Inside a loading arm's hood, five cable and air connections must part by hand when the arm's leads are drawn out, and this part carries them. Each coupler has an M14 x 1 thread pointing up, an 18 mm collar below (the air one a 17 mm hexagon) and a 17 mm hexagon nut above; the plugs are 18 across. It is screwed to a vertical steel plate with two M5 threads, 16 apart at one height. A 22 mm cable bundle runs upright 24 from the plate's face, its axis 27 beside the nearer thread, and must not be touched. Nothing may stand more than 70 from the plate. Loads are hand forces on the plugs. The yearly need is 200.

Hand forces on a short ledge need no more than 3 mm sheet: S235, laser cut, bent once and zinc plated. The foot hangs below the ledge, so nothing stands in the way of the plugs on top.

The ledge is 65 long and 46 wide, which stays inside the 70 and leaves 9 mm to the bundle. Five couplers fit as on a die: four at the corners, 23 apart across and 39 along, and one in the middle. The closest centres are 22.6 apart, from a corner to the middle, where the air coupler takes a bare tube. The 18 mm plugs stand at the corners, 23 apart at the closest, and keep 5 between them for fingertips. The first row lies 15 from the plate; its collars begin where the inside bend ends.

The holes are 14.25 for the M14 threads, drilled in a jig after bending. The foot's two 5.5 holes lie behind couplers, so the shelf is screwed on before they go in.

The part in build123d (millimetres):

```python
"""Coupler shelf, drawn upside down: the ledge's top lies on z = 0 and the foot rises from it.
The plate's face is y = 0, and the cable bundle's axis runs at x = -43, y = 24."""

import math
from typing import NamedTuple
from build123d import *

BLEND = 3  # a counterbore's cutter starts so far over the mouth
MOUTH_BREAK = 0.3
PITCH = {3: 0.5, 4: 0.7, 5: 0.8, 6: 1, 8: 1.25, 10: 1.5, 16: 2}
CLEAR = {3: 3.4, 4: 4.5, 5: 5.5, 6: 6.6, 8: 9, 10: 11}
DRILL_POINT, PORT_POINT = 140, 118  # point angles, which only blind holes show
DOWN = (0, 0, -1)
LEFT = (0, 1, 0)


class Holes(NamedTuple):
    """A pattern of holes that open toward out."""
    at: list
    out: tuple
    d: float
    depth: float
    kind: str = "drill"  # drill, tap or ream
    blind: bool = False
    head: tuple = ()  # counterbore: diameter, depth
    sink: float = 0  # countersink's diameter
    fine: float = 0  # pitch of a fine thread
    passage: float = 0  # depth of a port's drilling
    broken: bool = False  # the mouth's edge is chamfered

    @property
    def pitch(self):
        return self.fine or PITCH[self.d]

    @property
    def drilled(self):
        return self.passage or self.depth + (3 * self.pitch if self.kind == "tap" else 2 if self.kind == "ream" else 0)


class Angle(NamedTuple):
    """A bracket of bent sheet: its foot bears on y = 0, its long leg runs along y."""
    wide: float
    long: float
    screws: Holes  # in its foot
    holes: list  # in its long leg; they are drilled after bending


def facing(at, out, x_dir=None):
    return Plane(origin=at, z_dir=out, x_dir=x_dir).location


def slope(angle):
    return math.tan(math.radians(angle))


def foot_holes(*places):
    return Holes([(x, BRACKET_THICK, BRACKET_SCREW_AT) for x in places], LEFT, CLEAR[5], BRACKET_THICK)


BRACKET_THICK, BRACKET_FOOT, BRACKET_CORNER, BRACKET_SCREW_AT = 3, 26, 4, 17  # sheet, foot's height, corner radius, and the foot's screws from the ledge's top
COUPLER_HOLE = 14.25
COUPLER_POINTS = [(11.5, 54), (-11.5, 54), (11.5, 15), (-11.5, 15), (0, 34.5)]  # J3 power and encoder, J4 power and encoder, air
SHELF = Angle(46, 65, foot_holes(-16, 0), [Holes([(x, y, 0) for x, y in COUPLER_POINTS], DOWN, COUPLER_HOLE, BRACKET_THICK)])


def chamfered(points):
    """Corners (diameter, z) or (diameter, z, chamfer) of a turned outline, as plain (diameter, z) points."""
    out = []
    for k, (d, z, *cut) in enumerate(points):
        here = Vector(d / 2, z)
        for other in (points[k - 1], points[(k + 1) % len(points)]) if cut else ():
            step = here + (Vector(other[0] / 2, other[1]) - here).normalized() * cut[0]
            out.append((round(2 * step.X, 3), round(step.Y, 3)))
        out += [] if cut else [(d, z)]
    return out


def half_section(points):
    """The sketch that is revolved about Z."""
    return Face(Wire.make_polygon([(d / 2, 0, z) for d, z in chamfered(points)]))


def turned(points):
    with BuildPart() as piece:
        revolve(half_section(points), Axis.Z)
    return piece.part


def drill(*patterns):
    """Cuts hole patterns in the piece that is being built."""
    for h in patterns:
        mouth = [(h.head[0], BLEND), (h.head[0], -h.head[1]), (h.d, -h.head[1])] if h.head else [(h.sink, 0), (h.d, (h.d - h.sink) / 2)] if h.sink else [(h.d, 0)]
        if h.broken:
            d = mouth[0][0]
            mouth = [(d + 4 * MOUTH_BREAK, MOUTH_BREAK), (d, -MOUTH_BREAK), *mouth[1:]]
        core = h.d - h.pitch if h.kind == "tap" else h.d
        run_out = [(h.d, -h.depth), (core, -h.depth)] if h.kind == "tap" else []
        end = [*run_out, (core, -h.drilled), (0, -h.drilled - core / 2 / slope((PORT_POINT if h.passage else DRILL_POINT) / 2))] if h.blind else [(h.d, -h.depth), (0, -h.depth)]
        tool = turned([(0, mouth[0][1]), *mouth, *end])
        add([facing(at, h.out) * tool for at in h.at], mode=Mode.SUBTRACT)


a = SHELF

t = BRACKET_THICK
with BuildPart() as bracket:
    with BuildSketch(Plane.YZ) as side:
        Polygon((0, 0), (a.long, 0), (a.long, t), (t, t), (t, BRACKET_FOOT), (0, BRACKET_FOOT), align=None)
        for corner, radius in (((0, 0), 2 * t), ((t, t), t)):
            fillet(side.vertices().sort_by_distance(corner)[0], radius)
    extrude(amount=a.wide / 2, both=True)
    fillet(bracket.edges().filter_by(Axis.Z).group_by(Axis.Y)[-1] + bracket.edges().filter_by(Axis.Y).group_by(Axis.Z)[-1], BRACKET_CORNER)
    drill(a.screws, *a.holes)

result = bracket.part
```
